A pipette's sprung nose slides and latches in this socket, which also clamps the handle to the drive tube. Heights are from the underside of the handle's 2 mm ledge.

- Ledge hole 14.2 mm; tube thread above, M14 x 1, from +13 to +23.5 mm.
- Nose barrel: 11 mm, top at +7 mm, gives 2 mm up, then takes 70 N. Its tip, 117 mm below the ledge, may wander about 0.5 mm each way.
- Two latch hooks, 12.5 mm across, bear at -13 mm, at any angle; arms end at -10.8 mm.
- A release ring slides up the barrel to free the hooks; its rim, 13.8 mm inside and 15.5 mm outside, must stop on the socket's mouth at -16 mm.
- A plate, 11 x 12.9 x 1.5 mm, enters sideways onto the barrel; a 10 mm spring, 12 mm long, stands on it.
- Ejector: spring 8.1 mm inside, from +22.5 mm; its carrier lands at +30 mm with 70 N. Its prongs pass 8.3 mm from the axis.
- Guides a 4 mm rod.
- 121 °C steam.
- 20,000 a year.

The nose may wander only about 0.5 mm, so the socket has to be straight. A moulded draft of 0.6° would open it 0.45 mm over the 21.4 mm that guide the barrel, from the mouth's chamfer to the upper window. It is therefore moulded small and reamed to 11.1 mm: 0.1 / 21.4 x 112 mm = 0.52 mm at the nose's end, at nominal sizes. Glass-filled PPS keeps it stiff in steam.

A 16.2 mm flange bears under the ledge and passes between the prongs. The thread starts a pitch below the tube's, so the flange tightens before the thread runs out. Two notches take a peg spanner, and thread lock holds it.

The lower window leaves a floor all round for the hooks. It falls outward by 5°, so load draws them into engagement. The upper window admits the plate, and its roof stops the nose after 2 mm.

A post on top centres the ejector spring, guides the rod and stops the carrier: 70 N / 28 mm² = 2.5 MPa.

The model, in FreeCAD:

```python
"""Coupling. Z = 0 is the top of the handle's ledge, 2 mm above the brief's datum; the Z_ constants count from the nose's tip."""

from math import radians, tan

import FreeCAD as App
import Part
from FreeCAD import Vector

DRAFT = 0.6
SLOPE = tan(radians(DRAFT))
EJECT = 8.5
CONE_GIVE = 2
LATCH_PLAY = 0.3  # how far a snap can go past its catch
GATE_FLAT = 0.4
Z_MOUTH = 101
Z_HOOK = 104
Z_LEDGE = 119
Z_SEAT = 124
Z_THREAD = 130
Z_ROOF = 137.5
Z_CARRIER = 159
WEB = 2
ROD_D = 4
COUPLING_D = 14
PITCH = 1
Z_SHANK = Z_THREAD - PITCH  # the coupling's plain shank ends below the guide tube's thread
POST_R = 3.85
SOCKET_R, FLANGE_R, SEAT_W, SEAT_T, SEAT_DROP = 7.9, 8.1, 11, 1.5, 1
SOCKET_D = 11.1
HOOK_R = 6.25
ARM_TOP = 106.2
HOOK_RAKE = 5


def profile(*points):
    """A half section (radius, height) to revolve."""
    corners = [Vector(x, 0, z) for x, z in points]
    return Part.Face(Part.makePolygon(corners + corners[:1]))


def turned(*points):
    """That half section, turned about the Z axis."""
    return profile(*points).revolve(Vector(0, 0, 0), Vector(0, 0, 1), 360)


def pair(width, *points):
    """Two opposite strips, on +Y and -Y, of a turned section."""
    return turned(*points).common(Part.makeBox(width, 50, 500, Vector(-width / 2, -25, -250)))


def coupling_bore(reamed):
    mouth, seat, roof, r = Z_MOUTH - Z_LEDGE, Z_SEAT - Z_LEDGE, Z_ROOF - Z_LEDGE, SOCKET_D / 2
    socket = [(r, mouth + 0.6), (r, seat), (r - (seat - mouth) * SLOPE, seat)] if reamed else [(r - 0.02, mouth + 0.6)]
    return turned((0, mouth), (r + 0.4, mouth), *socket, (r - (roof - mouth) * SLOPE, roof), (0, roof))


def cross_window(width, floor, top, rake):
    """A window through both sides of the coupling. Its floor falls outward from the bore by the rake."""
    r, half = SOCKET_D / 2, width / 2
    side = [(9, 9), (3, 9), (3, half + 0.05), (0, half), (-3, half + 0.05), (-3, 9), (-9, 9)]
    outline = side + [(-x, -y) for x, y in side]
    corners = [Vector(x, y, floor - 1) for x, y in outline]
    window = Part.Face(Part.makePolygon(corners + corners[:1])).extrude(Vector(0, 0, top - floor + 1))
    return window.common(turned((0, floor), (r, floor), (r + 3, floor - 3 * tan(radians(rake))), (r + 3, top), (0, top)))


reamed = True

mouth, hook, seat, roof, post = (z - Z_LEDGE for z in (Z_MOUTH, Z_HOOK, Z_SEAT, Z_ROOF, Z_CARRIER - WEB - 1.5 - EJECT))
c, r, top = COUPLING_D / 2, ROD_D / 2 + 0.1, roof + WEB
coupling = turned((r, mouth), (SOCKET_R - 0.3, mouth), (SOCKET_R, mouth + WEB), (SOCKET_R, -WEB - 4), (FLANGE_R, -WEB - 2), (FLANGE_R, -WEB),
                  (c - 0.04, -WEB), (c - 0.04, Z_SHANK - Z_LEDGE), (c, Z_SHANK - Z_LEDGE), (c, top - 0.6), (c - 0.6, top),
                  (POST_R, top), (POST_R - 0.15, post), (r + 0.1, post), (r, roof))
coupling = coupling.rotated(Vector(0, 0, 0), Vector(0, 0, 1), 90)  # the seam goes to +Y, where the slot and the flat remove it
coupling = coupling.cut(coupling_bore(reamed))
# the lower window is wider than the hooks reach, so that they latch at any angle; the upper one's roof ends the cone's give
coupling = coupling.cut(cross_window(2 * HOOK_R + 0.3, hook, ARM_TOP + CONE_GIVE + LATCH_PLAY - Z_LEDGE, HOOK_RAKE))
coupling = coupling.cut(cross_window(SEAT_W + 0.3, seat - SEAT_DROP, seat + SEAT_T + CONE_GIVE, DRAFT))
coupling = coupling.cut(pair(2, (6.8, mouth), (9, mouth), (9, mouth + WEB), (6.85, mouth + WEB)))  # for a peg spanner
flat = FLANGE_R - GATE_FLAT
coupling = coupling.common(Part.makeBox(30, 2 * flat, 200, Vector(-15, -flat, -100)))

result = coupling
Part.show(result)
```
